- Job: close the underside of a micro servo, keep its motor and circuit board from dropping, and hold its lead.
- Datum: base plane z = 0, case centre, x toward the motor.
- The case above ends at z = 6.7, 20.2 × 8.8 mm with 1.1 mm corners. It has two 1.0 mm holes, 1.3 deep, at (±9, -3.15).
- Three 1 mm screws enter from below at (2.5, -3.15) and (±9, 2.8). Their heads are 1.6 across and 0.3 high, and may not stand below the base.
- Motor: 6 mm diameter at (5.95, -0.5), lower end at z = 1.15.
- Board underside at z = 6.8, x from -8.5 to 2.4, 6.6 wide; its corners are cut to a 1.25 mm radius round three of the screw and peg axes.
- Three 0.6 mm wires leave side by side through the end wall at x = -10.1, y = 0. A tug must not reach the solder.
- It must stay on with the screws out.
- Quantity: 300,000 a year.

This is an open box moulded in ABS, with a 1.0 mm floor and 1.1 mm walls at the rim. The floor ends 0.15 mm under the motor, so it catches the motor without pressing on it. A round pocket clears the can and thins the side wall to about 0.75 mm.

Five bosses of 1.5 mm radius rise to the rim round the screws and pegs. The board's cut corners lap three of them by 0.25 mm, so the board needs no fastener of its own.

The pegs are 1.01 mm with four small ribs that crush in the 1.0 mm holes and hold the cover while the screws are out. Each screw head sits in a recess 0.4 mm deep, 0.1 below flush.

The wire slot is 1.8 mm wide at its bottom, three wires side by side, and 0.5 deep, so closing the case squeezes each by 0.1. Its sides slope to gather the wires.

The part in build123d (millimetres):

```python
"""Bottom cover."""

import math
from build123d import *

CASE_L, CASE_W, CASE_R, EDGE_R = 20.2, 8.8, 1.1, 0.45  # at the seam; the edge round the base
SEAM = 6.7
SEAM_BREAK = 0.08
WALL, FLOOR = 1.1, 1  # what the ABS mould fills with ease
DRAFT, CORE_DRAFT = 1, 0.6  # on the walls; on the screws' core pins
HOLE_X, HOLE_Y, FRONT_HOLE_X, HOLE_D, PEG_D = 9, 3.15, 2.5, 1.05, 1
BACK_HOLE_Y = 2.8  # the two corner screws stand 0.35 further in than the pegs, so that the melt closes round their core pins
SCREWS = [(FRONT_HOLE_X, -HOLE_Y), (HOLE_X, BACK_HOLE_Y), (-HOLE_X, BACK_HOLE_Y)]  # from the base up through the case above
PEGS = [(-HOLE_X, -HOLE_Y), (HOLE_X, -HOLE_Y)]  # they set this cover on the case above
PEG_L = 1
PEG_RIBS = 4
BOSS_R = 1.5
NOTCH_W, NOTCH_H, NOTCH_IN, NOTCH_R, NOTCH_LIP = 2.2, 0.4, 0.95, 0.6, 0.25  # recesses for the screw heads; they reach NOTCH_IN past the screw
PIN_PRESS = 0.01
LEAD_IN = 0.15
PLAY = 0.05
MOTOR_AT = (5.95, -0.5)
KNURL_TEETH, KNURL_H, KNURL_R = 10, 0.04, 0.08
MOTOR_D = 6
LEAD_D, LEAD_GRIP, LEAD_FLARE = 0.6, 0.5, 20  # the seam squeezes the three cores to LEAD_GRIP
UP = (Align.CENTER, Align.CENTER, Align.MIN)
SLOPE, CORE_SLOPE = (math.tan(math.radians(angle)) for angle in (DRAFT, CORE_DRAFT))
INNER_L, INNER_W = CASE_L - 2 * WALL, CASE_W - 2 * WALL


def knurl(d, teeth=KNURL_TEETH):
    """Straight ridges that stand out of a round of this diameter."""
    with BuildSketch(mode=Mode.PRIVATE) as ridges:
        with PolarLocations(d / 2 + KNURL_H - KNURL_R, teeth):
            RegularPolygon(KNURL_R, 4)
    return ridges.sketch


def room_outline():
    """The inside of the case at the seam, less the bosses."""
    with BuildSketch(mode=Mode.PRIVATE) as room:
        Rectangle(INNER_L, INNER_W)
        with Locations(SCREWS + PEGS):
            Circle(BOSS_R, mode=Mode.SUBTRACT)
    return room.sketch


def screw_ways(narrow_z):
    """Cores the screws' ways in the part that is being built. They are widest at the seam, where their pins stand."""
    depth = abs(narrow_z - SEAM)
    with Locations(*(Plane((*at, SEAM), z_dir=(0, 0, narrow_z - SEAM)) for at in SCREWS)):
        Cone(HOLE_D / 2 + CORE_SLOPE * depth, HOLE_D / 2, depth, align=UP, mode=Mode.SUBTRACT)


def lead_slot():
    """The three cores lie flat in it. Its sides slope, and gather them as the cover closes."""
    with BuildPart(mode=Mode.PRIVATE) as slot:
        with BuildSketch(Plane.XY.offset(SEAM - LEAD_GRIP)):
            with Locations((-CASE_L / 2, 0)):
                Rectangle(3 * WALL, 3 * LEAD_D)
        extrude(amount=LEAD_GRIP, taper=-LEAD_FLARE)
    return slot.part


with BuildPart() as cover:
    with BuildSketch(Plane.XY.offset(SEAM)):
        RectangleRounded(CASE_L, CASE_W, CASE_R)
    extrude(amount=-SEAM, taper=DRAFT)
    fillet(cover.edges().group_by(Axis.Z)[0], EDGE_R)
    chamfer(cover.edges().group_by(Axis.Z)[-1], SEAM_BREAK)

    # The bosses keep the board in its rebate, and the floor keeps the motor up
    with BuildSketch(Plane.XY.offset(SEAM)):
        add(room_outline())
    extrude(amount=FLOOR - SEAM, taper=DRAFT, mode=Mode.SUBTRACT)
    with Locations((*MOTOR_AT, FLOOR)):
        Cone(MOTOR_D / 2 + PLAY, MOTOR_D / 2 + PLAY + SLOPE * (SEAM - FLOOR), SEAM - FLOOR, align=UP, mode=Mode.SUBTRACT)

    # Slot that grips the lead
    add(lead_slot(), mode=Mode.SUBTRACT)

    # A recess with sloping sides for each screw's head
    with BuildSketch(Plane.XY.offset(NOTCH_H)):
        with Locations((FRONT_HOLE_X, -CASE_W / 2)):
            RectangleRounded(NOTCH_W - NOTCH_LIP, CASE_W - 2 * (HOLE_Y - NOTCH_IN), NOTCH_R)
        with GridLocations(CASE_L, 0, 2, 1), Locations((0, CASE_W / 2)):
            RectangleRounded(CASE_L - 2 * (HOLE_X - NOTCH_IN), CASE_W - 2 * (BACK_HOLE_Y - NOTCH_IN), NOTCH_R)
    extrude(amount=-NOTCH_H, taper=-math.degrees(math.atan2(NOTCH_LIP, NOTCH_H)), mode=Mode.SUBTRACT)
    screw_ways(NOTCH_H)

    # Ribbed pegs keep it on while the screws are out
    with Locations(*((*at, SEAM) for at in PEGS)):
        Cylinder((PEG_D + PIN_PRESS) / 2, PEG_L, align=UP)
    chamfer(cover.edges().group_by(Axis.Z)[-1], 2 * LEAD_IN, LEAD_IN)
    with BuildSketch(Plane.XY.offset(SEAM)):
        with Locations(PEGS):
            add(knurl(PEG_D, PEG_RIBS))
    extrude(amount=PEG_L - 3 * LEAD_IN)

result = cover.part
```
